The carriage of a laser cutter carries drives, valves and leads in a box. Design its right wall. Positions are depth back from the carriage's front plate and height above the carriage datum, in mm.

The wall lies on a frame plate with M5 threads at (50, 480), (660, 362), (90, 347) and (250, 347); the last two also hold a wing outside you. At depths 20 to 90 the plate spans heights 280 to 540; from there its top edge falls to 390 at depth 270 and stays there to 750. In front, a guard in your plane ends at depth 19 and height 498; above it the box extends forward to -70. The rear sheet follows (718, 328), (770, 380), (770, 520), (738, 552) and has an M4 thread at (752, 488) for a hand screw. The lid's rim overlaps you outside, down to 554, with M4 screws at depths -30, 350 and 710, height 562. An energy chain passes through you between depths 580 and 710, heights 400 and 445. It moves with the carriage. Forty a year.

The neighbours lie flat against this wall, in its plane or at its edges, so it can stay flat: 2 mm DC01, laser-cut and powder coated. The frame plate behind stiffens it.

The outline follows the rear sheet, runs along the top at 570 mm, under the lid's rim, and steps round the front guard with 1 mm of gap. Four 5.5 mm holes meet the frame's threads. A 4.5 mm hole passes the hand screw. The lid's screws need threads that 2 mm sheet cannot give, so three 5.4 mm holes take self-clinching M4 nuts.

The chain enters through a window 142 mm wide and 55 mm high, from (574, 396) to (716, 451). That leaves 6 mm at each side of the chain and above it, and 4 mm under it; as chain and wall travel together, this only has to cover fitting errors. A window up to 510 would leave 65 mm open above the chain, which nothing needs and which lets dust in. The wall has no slot near the front: the frame plate lies flat behind it there, so a 60 x 14 mm slot at (120, 400) would neither vent the box nor pass a lead.

CAD program (build123d, mm):

```python
"""Right box side."""

from build123d import *

RIGHT = (1, 0, 0)
SHEET = 2  # thickness
CLEAR = {3: 3.4, 4: 4.5, 5: 5.5, 6: 6.6, 8: 9, 10: 11, 12: 13.5, 16: 17.5}
CLINCH_HOLE = 5.4  # takes an M4 self-clinching nut
PLATE_T = 20
DECK_Y = (275, 768)
GUARD_FRONT = -70
GUARD_TOP = 498
BOX_LOW, BOX_TOP, BOX_CHAMFER, BOX_SCREWS = 328, 570, 52, [(50, 480), (660, 362)]
BOX_REAR = DECK_Y[1] + SHEET
BOX_SHOULDER = ((BOX_REAR, 520), (738, 552))
THUMB_SCREW_AT = (752, 488)
BOX_WINDOW = ((574, 716), (396, 451))  # 4 clear under the chain, 6 on its other sides
LID_SCREW_Y = (-30, 350, 710)
LID_SCREW_Z = 562
WING_Z = (60, 325)
WING_SCREW_Y = (90, 250)
WING_SCREW_Z = WING_Z[1] + 22


def span(size, middle=0):
    return middle - size / 2, middle + size / 2


def at_x(x, points):
    return [(x, y, z) for y, z in points]


def facing(way, points):
    return [Plane(origin=p, z_dir=way).location for p in points]


def block(xs, ys, zs, mode=Mode.ADD):
    with Locations((min(xs), min(ys), min(zs))):
        Box(*(abs(b - a) for a, b in (xs, ys, zs)), align=Align.MIN, mode=mode)


def holes(d, depth, way, points, counterbore=None):
    """Holes into the face that looks along way."""
    with Locations(*facing(way, points)):
        for across, deep in [(d, depth), counterbore] if counterbore else [(d, depth)]:
            Cylinder(across / 2, deep, align=(Align.CENTER, Align.CENTER, Align.MAX), mode=Mode.SUBTRACT)


def outline(points, plane=Plane.XY):
    with BuildSketch(plane) as sketch:
        with BuildLine():
            Polyline(*points, close=True)
        make_face()
    return sketch.sketch


WING_HOLES = [(y, WING_SCREW_Z) for y in WING_SCREW_Y]
LID_HOLES = [(y, LID_SCREW_Z) for y in LID_SCREW_Y]


def make_left_box_side():
    step = GUARD_TOP + 1
    with BuildPart() as side:
        points = [(PLATE_T, BOX_LOW), (BOX_REAR - BOX_CHAMFER, BOX_LOW), (BOX_REAR, BOX_LOW + BOX_CHAMFER), *BOX_SHOULDER, (BOX_SHOULDER[1][0], BOX_TOP),
                  (GUARD_FRONT, BOX_TOP), (GUARD_FRONT, step), (PLATE_T, step)]
        extrude(outline(points, Plane.YZ), SHEET / 2, both=True)
        holes(CLEAR[5], SHEET, RIGHT, at_x(SHEET / 2, BOX_SCREWS + WING_HOLES))
        holes(CLINCH_HOLE, SHEET, RIGHT, at_x(SHEET / 2, LID_HOLES))
        holes(CLEAR[4], SHEET, RIGHT, at_x(SHEET / 2, [THUMB_SCREW_AT]))
    return side.part


with BuildPart() as side:
    add(make_left_box_side())
    block(span(SHEET), *BOX_WINDOW, Mode.SUBTRACT)

result = side.part
```
